Two angular contact bearings stand back to back on a drive shaft, 35 mm apart face to face. This part keeps their inner rings at that distance. A second sleeve, 30 mm in bore and also 35 mm long, does the same for the outer rings. The preload depends on the two lengths being equal.

The shaft is 17.01 mm in diameter at the bearings and 16.8 mm between them. The inner rings' faces reach from 17 to 22.9 mm in diameter. The stack is clamped with about 6.5 kN and turns at up to 6,000 rpm in grease. We build 300 units a year with one in each.

Only the length and the parallelism of the end faces matter here, so the part is a plain ring with nothing to upset either. It is turned from C45 bar, and its faces are ground to the same 35 mm as the outer sleeve.

The bore is 17.2 mm. That clears the 17.01 mm seats by 0.19 mm, so the sleeve slides on and takes its position from the bearing faces, not from the shaft. The outside is 22 mm: it stays within the inner rings' 22.9 mm faces and leaves 4 mm to the stationary sleeve.

The section is 148 mm², so 6.5 kN gives 44 MPa, which plain C45 carries without hardening. Chamfers of 0.2 mm keep burrs off the faces.

CAD program (CadQuery, mm):

```python
"""Inner sleeve."""

import cadquery as cq

SLEEVE_L = 35
INNER_SLEEVE = (17.2, 22, SLEEVE_L)


def make_ring(bore, outside, length, edge):
    return (
        cq.Workplane("XY")
        .circle(outside / 2)
        .circle(bore / 2)
        .extrude(length)
        .edges("%CIRCLE")
        .chamfer(edge)
    )


result = make_ring(*INNER_SLEEVE, 0.2)
```
